Inside a cable plug, each of four screw terminals needs a spring that touches a flat blade. Yearly need: 80,000.

Datum: the terminal's axis, and the nylon seat under it. The terminal has a 3 mm shank through the seat and a 5 mm shoulder above, under which your part is soldered. The seat is 5.3 mm wide between low fences and ends 2.9 mm from the axis.

The blade, 0.8 mm thick and 4.8 or 6.3 mm wide, comes up from below. Its faces lie 3.2 and 4.0 mm from the axis; plugged in, its end stands 6.1 mm below the seat. It enters through a slot whose outer edge is 4.2 mm from the axis and whose top is 13.1 mm below the seat. The hood's wall is 5.8 mm from the axis.

Press on the blade's outer face with 2 to 4 N, and never let the blade stub against an edge. 20 mA, damp air.

The spring has to hang over the end of the seat and reach down to the blade, so it is an angle stamped from strip. Phosphor bronze gives spring and conductivity together, and tin suits the solder and the damp.

The strip is 0.4 mm thick and 5 mm wide, to fit between the fences, with a 3.3 mm eye round the shank. Past the seat it bends down, with an inner radius of 1.2 mm, three thicknesses, so it does not crack.

The 9 mm leaf leans 5° toward the blade when plugged in. It is formed 3.5° further, so the blade pushes it aside by 0.6 mm and feels about 2.7 N. At the terminal's shoulder that makes 2.7 × 10.6 = 29 Nmm, or 215 MPa, well within spring bronze.

The last 1.6 mm turns outward by 45°. Unplugged, its tip lies 0.5 mm outside the slot's edge, so the blade always meets the ramp.

CAD program (build123d, mm):

```python
"""Contact, drawn as the plugged-in blade holds it; the leaf is formed 3.5 degrees further, to a lean of 8.5."""

from build123d import *

ON_BASE = (Align.CENTER, Align.CENTER, Align.MIN)
STRIP_T, STRIP_W, STRIP_BEND, EYE_D = 0.4, 5, 1.2, 3.3
PLATE_L = 3.6
LEAF_L = 9
LEAF_LEAN = 5
LEAD_L = 1.6
LEAD_ANGLE = 45

with BuildPart() as contact:
    with BuildSketch(Plane.XZ):
        with BuildLine():
            run = Line((0, STRIP_T / 2), (PLATE_L, STRIP_T / 2))
            for angle, length in ((-90 - LEAF_LEAN, LEAF_L), (LEAD_ANGLE, LEAD_L)):
                bend = JernArc(run @ 1, run % 1, STRIP_BEND + STRIP_T / 2, angle)
                run = Line(bend @ 1, bend @ 1 + (bend % 1) * length)
        trace(line_width=STRIP_T)
    extrude(amount=STRIP_W / 2, both=True)
    Cylinder(STRIP_W / 2, STRIP_T, align=ON_BASE)
    Hole(EYE_D / 2)

result = contact.part
```
